Background: a spring-applied brake squeezes its turning disc against a fixed plate. Design that plate, for 3,000 brakes a year.

- The disc rubs on it out to 43 mm diameter, with 195 N and up to 1.4 N·m. The contact's mean radius should be at least 20 mm.
- A boss on the disc, 37.4 mm across, turns through the plate's middle.
- Three M2.5 screws come from the disc's side, at R24.2 and 60°, 180° and 300°, through sleeves 4.2 mm across that end on the rubbing face. They reach 2.2 mm past it.
- Two 1 mm leads pass at R25.8, −20°.
- Live winding ends lie 4.5 mm beyond the rubbing face; keep 1.5 mm from them.
- The housing's bore is 54 mm. Lining dust and damp air are present.

Since the winding ends leave no room for nuts, the plate is its own nut: three M2.5 threads take the screws. At 2.4 mm thick it uses all of their 2.2 mm reach, nearly five turns, for 195 / 3 = 65 N each from the springs. It also stays 2.1 mm from the winding ends.

The bore is 38.6 mm. That clears the turning boss by 0.6 mm and puts the contact between R19.3 and R21.5, a mean of 20.4 mm. The outside is 53.6 mm, to pass the housing's bore, and a 3.4 mm notch in the rim lets the leads by.

A flat ring of this thickness is laser-cut from S235, as 3,000 a year does not pay for a heavy die. It is drilled and tapped in a jig, then ground on both faces so that the disc and the sleeves meet one flat plane. Nickel plating keeps rust off the rubbing face.

The part in FreeCAD (millimetres):

```python
"""Brake plate."""

import math
import FreeCAD as App
import Part
from FreeCAD import Vector

FIXED_PLATE_T = 2.4
BRAKE_PLATE_D = 53.6
FIXED_PLATE_BORE = 38.6
SPRINGS = 9
BRAKE_R = 24.2  # circle of the springs, spacers and screws
SPRING_ANGLES = [360 / SPRINGS * k for k in range(SPRINGS)]
SPACER_ANGLES = [angle + 180 / SPRINGS for angle in SPRING_ANGLES[1::3]]
LEAD_SLOT_ANGLE = -180 / SPRINGS  # where the leads pass
LEAD_SLOT_W = 3.4
LEAD_NOTCH_R = 24.8


def polar(radius, angle):
    return Vector(radius * math.cos(math.radians(angle)), radius * math.sin(math.radians(angle)), 0)


def lead_notch():
    """Opens a brake plate's rim for the coil's leads."""
    r = LEAD_SLOT_W / 2
    outer = LEAD_NOTCH_R + 2 * LEAD_SLOT_W
    start, end = Vector(LEAD_NOTCH_R, r, 0), Vector(LEAD_NOTCH_R, -r, 0)
    round_end = Part.Arc(start, Vector(LEAD_NOTCH_R - r, 0, 0), end).toShape()
    sides = Part.makePolygon([end, Vector(outer, -r, 0), Vector(outer, r, 0), start])
    notch = Part.Face(Part.Wire([round_end] + sides.Edges))
    return notch.rotated(Vector(0, 0, 0), Vector(0, 0, 1), LEAD_SLOT_ANGLE)


plate = Part.makeCylinder(BRAKE_PLATE_D / 2, FIXED_PLATE_T)
plate = plate.cut(Part.makeCylinder(FIXED_PLATE_BORE / 2, FIXED_PLATE_T))
plate = plate.cut(lead_notch().extrude(Vector(0, 0, FIXED_PLATE_T)))
for a in SPACER_ANGLES:
    plate = plate.cut(Part.makeCylinder(2.5 / 2, FIXED_PLATE_T, polar(BRAKE_R, a)))  # M2.5

result = plate
Part.show(result)
```
